Two 8 mm cheeks of weldable structural steel form the sides of a robot's wheel leg, with 52 mm between them, and this part joins them along their rear edges. Measured inboard from the steering axis and up from the floor, those edges run through (103, 92), (103, 163), (88, 216) and (40, 258) mm, where they meet the underside of the leg's crown. A shock absorber's bracket, 30 mm wide and 27 mm long, bears on the inner side of the top slope and pushes with 690 N at the end of its stroke, and briefly more in a hard knock; its two M5 screws come from outside, 16 mm apart and 43.5 mm up the slope from its lower corner. Stones and water reach it, and 800 are needed a year.

Joining the cheeks along their whole rear edge turns two loose plates into a channel, which resists a push across the cheeks far better. Against twist it gains much less, as a channel is open on one side. One folded strip does that without a seam at each corner. I cut it from 5 mm S355, which welds to the cheeks, and make it 52 mm wide to fit between them.

The shock sets the thickness. Taken as a beam of 52 mm span and as wide as the bracket is long, the strip sees 690 × 52 / 4 = 9 N m, or 80 MPa. That is less than a quarter of the yield strength, which leaves room for knocks, and the welded edges make it stiffer than that.

Both bends have an inner radius of 10 mm, twice the thickness, so the plate folds without cracking. The upper end is welded to the crown from cheek to cheek, so the load doesn't depend on the cheeks alone. Two 5.5 mm holes take the bracket's screws, and a 26 mm hole opens the lower part at a height of 113 mm. Powder coat follows welding.

The model, in CadQuery:

```python
"""Leg back."""

import cadquery as cq

CLEAR = {3: 3.4, 4: 4.5, 5: 5.5, 6: 6.6}  # ISO 273 medium
NECK_Z = 258
LEG_HALF, CHEEK_T, BACK_T = 34, 8, 5
LEG_FOOT, LEG_SHIN, LEG_KNEE, LEG_SHOULDER = (103, 92), (103, 163), (88, 216), (40, NECK_Z)
BACK_HOLE_Z, BACK_HOLE_D = 113, 26
CLEVIS_UP = 29.5
CLEVIS_SCREW = (8, 14)
X, Z = cq.Vector(1, 0, 0), cq.Vector(0, 0, 1)
SIDES = (-1, 1)


def folded(corners, t):
    """Section of a sheet folded to the left: one face runs through the corners (u, v, inner radius), the metal lies to its left."""
    ways = [(cq.Vector(*b[:2]) - cq.Vector(*a[:2])).normalized() for a, b in zip(corners, corners[1:])]
    near, far = [], []
    for corner, before, after in zip(corners, ways[:1] + ways, ways + ways[-1:]):
        across = cq.Vector(*corner[:2]) + Z.cross(before + after) * (t / (1 + before.dot(after)))
        near.append((*corner[:2], *[r + t for r in corner[2:]]))
        far.append((across.x, across.y, *corner[2:]))
    return near + far[::-1]


SLOPE = (cq.Vector(0, *LEG_SHOULDER) - cq.Vector(0, *LEG_KNEE)).normalized()
SLOPE_IN = X.cross(SLOPE)
CLEVIS = cq.Plane(origin=cq.Vector(0, *LEG_KNEE) + SLOPE * CLEVIS_UP, xDir=X, normal=SLOPE_IN)
LEG_BACK = [LEG_FOOT, (*LEG_SHIN, 2 * BACK_T), (*LEG_KNEE, 2 * BACK_T), LEG_SHOULDER]
CLEVIS_SCREWS = [(s * CLEVIS_SCREW[0], CLEVIS_SCREW[1]) for s in SIDES]

section = folded(LEG_BACK, BACK_T)
half_width = LEG_HALF - CHEEK_T
back = (
    cq.Workplane("YZ", origin=(-half_width, 0, 0))
    .polyline([p[:2] for p in section])
    .close()
    .extrude(2 * half_width)
)
for y, z, *radius in section:
    if radius:
        back = back.edges(cq.selectors.NearestToPointSelector((0, y, z))).fillet(radius[0])

back_hole = (
    cq.Workplane("XZ", origin=(0, LEG_FOOT[0], BACK_HOLE_Z))
    .circle(BACK_HOLE_D / 2)
    .extrude(BACK_T + 1)
)
screw_holes = (
    cq.Workplane(CLEVIS)
    .pushPoints(CLEVIS_SCREWS)
    .circle(CLEAR[5] / 2)
    .extrude(BACK_T + 1)
)

result = back.cut(back_hole).cut(screw_holes)
```
